Take the crossing of a robot's bending axis (y) and torch axis (x) as datum: this housing swings on the first and holds the gearing of the second. It is borne by a 72 mm hub whose face is at y = -26, with six M4 threads on a 62 mm circle, and by a trunnion with a 42 mm spigot and a flange at y = 62, with four screws on a 50 mm circle; in front, a cover with a 100 mm spigot reaches back to x = 82, a 58 mm seal ends at x = 67, and a pinion shaft in 19 mm bearings runs parallel to x at y = 42. A 26.5 mm cable enters from behind, and a 43.6 mm guide tube from the torch's swivel ends inside at x = 53, held still by an M4 set screw from above at x = 57. The fork around the housing is 136 mm wide inside, with round bosses up to 106 mm across that come in to y = -38 and y = 64, peak torque is 74 N m about y, and 1,500 grease-filled, spatter-proof units are made a year.

The housing hangs at the end of the arm, so it is A356. Sand casting forms the two ears and the swelling nose, and the fits are then milled from five sides.

The ears stand 42 mm apart inside, which leaves the 26.5 mm cable nearly 8 mm on each side as the wrist bends, but just under 4 mm where it sweeps over the heads of the hub's screws, which stand 4 mm into the slot.

The hub's screws have their heads in that slot, on 5 mm of metal. Six M4 at 31 mm radius, about 4 kN each and 0.15 friction, hold 112 N m against the 74 N m peak. Six 7.5 mm holes through the far ear let screws and driver in.

One 19 mm bore, cut from the front, takes both pinion bearings in line. It leaves 3.5 mm of metal beside the seal's seat.

The nose is square with rounded corners, which gives room for four M4 cover screws on a 100 mm square outside the spigot.

CAD program (CadQuery, mm):

```python
"""Wrist body."""

import math
import cadquery as cq

STOCK = 3  # on the machined faces of castings
LEAD = 0.5  # lead-in of seats and spigots
NIP = 0.3  # gap at a screwed joint that clamps a bearing's ring
TICK_W = 1.5  # of the milled mark that shows the zero of the bending axis
PITCH = {3: 0.5, 4: 0.7, 5: 0.8, 6: 1, 8: 1.25, 10: 1.5, 12: 1.75, 14: 2, 16: 2}
CLEAR = {3: 3.4, 4: 4.5, 5: 5.5, 6: 6.6, 8: 9, 10: 11, 12: 13.5, 14: 15.5, 16: 18}


def circle(d, count, start=0.0):
    return [polar(d / 2, start + 360 * k / count) for k in range(count)]


def polar(r, angle):
    return r * math.cos(math.radians(angle)), r * math.sin(math.radians(angle))


def corners(w, h):
    return [(a * w / 2, b * h / 2) for a, b in ((1, 1), (-1, 1), (-1, -1), (1, -1))]


def oblong(u0, u1, v0, v1, r=0):
    return [(u, v, r) if r else (u, v) for u, v in ((u0, v0), (u1, v0), (u1, v1), (u0, v1))]


CHEEK_R = 56
SLOT_Y = 21
EAR5_Y = -36
EAR6_Y = 62
EAR_R = 49
NOSE_X = 58
NOSE_FACE = 97
NOSE_D = 128
NOSE_W = 120
NOSE_R = 18
NOSE_SCREWS, NOSE_SPIGOT, BEARING6_X, GEAR_ROOM_X = corners(100, 100), 100, 82, 67
WRIST_BODY = [(0, -38, 59, EAR_R, 0.025, 8), (22, -39, 59, 49.5, 0.03, 9), (40, -47, 59, 52, 0.06, 16), (56, -57, 59, 58, 0.13, 30), (70, -59, 59, 62.5, 0.18, 38), (88, -58.5, 58.5, 63, 0.22, 40)]
CORNERS_X = 70
FLOOR_X = 44
GUIDE_SCREW_X = 57
MODULE = 0.8
RING_TEETH = 87
PINION_TEETH = 18
PINION_Y = MODULE * (RING_TEETH + PINION_TEETH) / 2
BEVEL_ROOM, TRUNNION_SCREWS, KEEPER_AT, PINION_BEARING_X = 42, circle(50, 4, 45), (35.4, 10.6), 25
HUB5_D, HUB5_Y, HUB5_SCREWS = 72, -26, circle(62, 6, 30)
FLANGE_BORE = 44
B698 = (8, 19, 6)
SEAL_GEAR = (50, 58, 4)
WAYS = {"+X": (1, 0, 0), "-X": (-1, 0, 0), "+Y": (0, 1, 0), "-Y": (0, -1, 0), "+Z": (0, 0, 1), "-Z": (0, 0, -1)}


def on(axis, level, points=((0, 0),)):
    """A pattern's points on a plane across an axis; the other two coordinates keep their order."""
    k = "XYZ".index(axis[-1])
    return [(*p[:k], level, *p[k:]) for p in points]


def facing(way, point):
    """A place at a point with its z along one of the ways."""
    return cq.Location(cq.Plane(point, (0, 1, 0) if "X" in way else (1, 0, 0), WAYS[way]))


def outline(plane, points):
    """A closed wire on a workplane through corners (x, y, radius), listed anticlockwise."""
    spots, arcs = [cq.Vector(p[0], p[1]) for p in points], []
    for k, spot in enumerate(spots):
        a, b = (spot - spots[k - 1]).normalized(), (spots[(k + 1) % len(spots)] - spot).normalized()
        turn = math.atan2(a.cross(b).z, a.dot(b))
        inward = cq.Vector(-a.y - b.y, a.x + b.x).normalized()
        r = points[k][2] if points[k][2:] else 0
        run, rise = r * abs(math.tan(turn / 2)), math.copysign(r / math.cos(turn / 2) - r, turn)
        arcs.append((spot - a * run, spot + inward * rise, spot + b * run) if r else (spot,))
    drawn = plane.moveTo(arcs[-1][-1].x, arcs[-1][-1].y)
    for arc in arcs:
        drawn = drawn.lineTo(arc[0].x, arc[0].y)
        if arc[1:]:
            drawn = drawn.threePointArc((arc[1].x, arc[1].y), (arc[2].x, arc[2].y))
    return drawn.close()


def parted(x0, x1, draft=1.1):
    """A block that narrows by its draft from the mould's parting at y = 0."""
    wires = []
    for y in (-70, 0, 70):
        inset = math.tan(math.radians(draft)) * abs(y)
        plane = cq.Workplane("XZ", origin=(0, y, 0))
        wires.append(outline(plane, oblong(x0 + inset, x1 - inset, inset - 70, 70 - inset)).val())
    return cq.Solid.makeLoft(wires, True)


def rod(axis, a, b, d, end_d=None):
    """A cylinder or cone along an axis from a to b."""
    length = abs(b - a)
    solid = cq.Solid.makeCone(d / 2, end_d / 2, length) if end_d else cq.Solid.makeCylinder(d / 2, length)
    return solid.moved(facing(("+" if b > a else "-") + axis, on(axis, a)[0]))


def spun(points):
    """A profile of (radius, z) or (radius, z, corner radius) revolved about z."""
    return outline(cq.Workplane("XZ"), points).revolve(360, (0, 0, 0), (0, 1, 0))


def even(rows, count):
    """Rows at even steps, on curves through the given ones that never overshoot."""
    rates = [[(v - u) / (b[0] - a[0]) for u, v in zip(a, b)] for a, b in zip(rows, rows[1:])]
    slopes = [rates[0], *([2 * p * q / (p + q) if p * q > 0 else 0 for p, q in zip(a, b)] for a, b in zip(rates, rates[1:])), rates[-1]]
    for i in range(count):
        s = rows[0][0] + (rows[-1][0] - rows[0][0]) * i / (count - 1)
        k = max(j for j in range(len(rates)) if rows[j][0] <= s)
        h = rows[k + 1][0] - rows[k][0]
        t = (s - rows[k][0]) / h
        yield [(1 + 2 * t) * (1 - t) ** 2 * a + t * (1 - t) ** 2 * h * p + t * t * (3 - 2 * t) * b + t * t * (t - 1) * h * q
               for a, b, p, q in zip(rows[k], rows[k + 1], slopes[k], slopes[k + 1])]


def placed(up, points, hollow):
    """A hollow at each of the points, with its z along one of the ways."""
    return cq.Compound.makeCompound([hollow.val().moved(facing(up, point)) for point in points])


def drilled(up, points, d, depth):
    r = d / 2
    return placed(up, points, spun([(0, -depth - r * math.tan(math.radians(20))), (r, -depth), (r, 0), (0, 0)]))


def sunk(up, points, d, depth):
    return placed(up, points, cq.Workplane("XY").circle(d / 2).extrude(-depth))


def tapped(up, points, thread, depth):
    r = thread / 2
    # Diameter and full depth of the hole that is drilled first
    d, deep = round(thread - PITCH[thread] + 0.01, 1), depth + 2 * PITCH[thread]
    tip = -deep - d / 2 * math.tan(math.radians(20))
    return placed(up, points, spun([(0, tip), (d / 2, -deep), (d / 2, -depth), (r, -depth), (r, 0), (0, 0)]))


def pocket(up, level, u0, u1, v0, v1, height=STOCK, r=11):
    w, h = u1 - u0, v1 - v0
    hollow = outline(cq.Workplane("XY"), oblong(-w / 2, w / 2, -h / 2, h / 2, r)).extrude(height)
    return placed(up, on(up, level, [((u0 + u1) / 2, (v0 + v1) / 2)]), hollow)


def faced(up, level, u0, u1, v0, v1, height=STOCK):
    return pocket(up, level, u0, u1, v0, v1, height, 0)


def recess(up, points, d, height=STOCK):
    return placed(up, points, cq.Workplane("XY").circle(d / 2).extrude(height))


def seat(up, points, d, height):
    """An H7 bore with a lead-in."""
    r = d / 2
    return placed(up, points, spun([(0, 0), (r, 0), (r, height - LEAD), (r + LEAD, height), (0, height)]))


def ticked(up, level, a, b, height):
    """A zero mark: one stroke of a small end mill from a to b."""
    r = TICK_W / 2
    return pocket(up, level, a[0] - r, b[0] + r, a[1] - r, b[1] + r, height, r - 0.01)


def nose_outline():
    half, less = NOSE_W / 2, 1.2  # draft
    square = outline(cq.Workplane("XY"), [(-half, less - half, NOSE_R), (0, -half), (half, less - half, NOSE_R), (half, half - less, NOSE_R), (0, half), (-half, half - less, NOSE_R)])
    disc = cq.Workplane("XY").circle(NOSE_D / 2)
    nose = cq.Face.makeFromWires(square.val()).fuse(cq.Face.makeFromWires(disc.val())).clean().Faces()[0]
    return nose.fillet2D(20, [v for v in nose.Vertices() if 10 < min(abs(v.X), abs(v.Y)) < 30])


def wrist_casting():
    rows = list(even(WRIST_BODY, 9))
    sections = [
        outline(
            cq.Workplane("YZ", origin=(x, 0, 0)),
            [(near, -near * fall - half, r), (0, -half, 60), (far, far * fall - half, r), (far, half - far * fall, r), (0, half, 60), (near, half + near * fall, r)],
        ).val()
        for x, near, far, half, fall, r in rows
    ]
    _, near, far, half, fall, r = rows[0]
    ears = outline(
        cq.Workplane("YZ"),
        [(near, 0), (far, 0), (far, half - far * fall, r), (0, half, 60), (near, half + near * fall, r)],
    ).revolve(180, (0, 0, 0), (-1, 0, 0))

    nose_back = CORNERS_X - 0.5
    nose_face = nose_outline().moved(cq.Location(cq.Plane.named("YZ", (nose_back, 0, 0))))
    nose = (
        cq.Workplane(obj=cq.Solid.extrudeLinear(nose_face, cq.Vector(NOSE_FACE + STOCK + 1 - nose_back, 0, 0)))
        .faces("<X").edges().fillet(12)
        .intersect(parted(CORNERS_X, NOSE_FACE + 10))
    )
    barrel = spun([(0, 46), (50, 46), (NOSE_D / 2 + 0.3, 70, 36), (NOSE_D / 2 + 0.3, NOSE_FACE + STOCK + 1), (0, NOSE_FACE + STOCK + 1)])
    cheek = spun([(0, 0), (CHEEK_R, 0, 3), (CHEEK_R + 1, 40), (0, 40)])
    slot = (
        outline(
            cq.Workplane("XZ", origin=(0, SLOT_Y, 0)),
            [(-80, -90, 12), (FLOOR_X, -90, 12), (FLOOR_X, -36, 30), (NOSE_X + 2, 0, 12), (FLOOR_X, 36, 30), (FLOOR_X, 90, 12), (-80, 90, 12)],
        )
        .extrude(2 * SLOT_Y - 2)
        .faces("<Y or >Y").edges().fillet(9)
    )
    return (
        cq.Workplane(obj=cq.Solid.makeLoft(sections))
        .union(ears)
        .union(nose)
        .union(barrel.val().moved(facing("+X", (0, 0, 0)) * cq.Location((0, 0, 0), (0, 0, 1), 45)))
        .intersect(parted(-70, NOSE_FACE + STOCK))
        .cut(cheek.val().moved(facing("-Y", (0, EAR5_Y + 1, 0))))  # round the forearm's boss
        .union(rod("Y", 50, EAR6_Y + STOCK, 81, end_d=79.5))
        .union(rod("Y", -30, EAR5_Y - STOCK, 81, end_d=80))
        .cut(slot)
        .cut(rod("X", 110, BEARING6_X + STOCK, NOSE_SPIGOT - 6))
        .cut(rod("X", 110, GEAR_ROOM_X + STOCK, 78))
        .cut(rod("X", 110, 40, 36))
        .cut(rod("Y", 70, SLOT_Y + 7, BEVEL_ROOM - 6))
    )


WRIST_FEATURES = [
    faced("+X", NOSE_FACE - NIP, -66, 66, -66, 66, STOCK + NIP),
    seat("+X", on("X", BEARING6_X), NOSE_SPIGOT, NOSE_FACE - NIP - BEARING6_X),
    recess("+X", on("X", GEAR_ROOM_X), 84, BEARING6_X - GEAR_ROOM_X),
    seat("+X", on("X", GEAR_ROOM_X - SEAL_GEAR[2]), SEAL_GEAR[1], SEAL_GEAR[2]),
    recess("+X", on("X", GEAR_ROOM_X - 6), SEAL_GEAR[0] + 2, 2),
    recess("+X", on("X", FLOOR_X), FLANGE_BORE, GEAR_ROOM_X - 6 - FLOOR_X),
    recess("+X", on("X", GEAR_ROOM_X, [(PINION_Y, 0)]), 21, NOSE_FACE - GEAR_ROOM_X),
    seat("+X", on("X", PINION_BEARING_X, [(PINION_Y, 0)]), B698[1], GEAR_ROOM_X - PINION_BEARING_X),
    sunk("+X", on("X", PINION_BEARING_X, [(PINION_Y, 0)]), 16, 8),
    tapped("+X", on("X", NOSE_FACE - NIP, NOSE_SCREWS), 4, 12),
    tapped("+X", on("X", GEAR_ROOM_X, [KEEPER_AT]), 4, 10),
    recess("+Y", on("Y", EAR6_Y), 84),
    seat("+Y", on("Y", SLOT_Y + 4), BEVEL_ROOM, EAR6_Y - SLOT_Y - 4),
    tapped("+Y", on("Y", EAR6_Y, TRUNNION_SCREWS), 4, 11),
    drilled("+Y", on("Y", EAR6_Y, HUB5_SCREWS), 7.5, EAR6_Y - SLOT_Y + 1),  # the hub's screws and their driver pass here
    ticked("+Y", NOSE_D / 2 - 1, (CORNERS_X + 8, 0), (NOSE_FACE - 3, 0), 2),
    recess("-Y", on("Y", EAR5_Y), 84),
    seat("-Y", on("Y", HUB5_Y), HUB5_D, HUB5_Y - EAR5_Y),
    drilled("-Y", on("Y", HUB5_Y, HUB5_SCREWS), CLEAR[4], 8),
    pocket("-X", 33, -SLOT_Y, 3, -46, 46, EAR_R + 34, 10.5),
    recess("+Z", [(GUIDE_SCREW_X, 0, 55)], 12, 7),
]
GUIDE_THREAD = [sunk("+Z", [(GUIDE_SCREW_X, 0, 55)], 6, 23), tapped("+Z", [(GUIDE_SCREW_X, 0, 32)], 4, 12)]

wrist = wrist_casting()
for feature in WRIST_FEATURES + GUIDE_THREAD:
    wrist = wrist.cut(feature, clean=False)

result = wrist
```
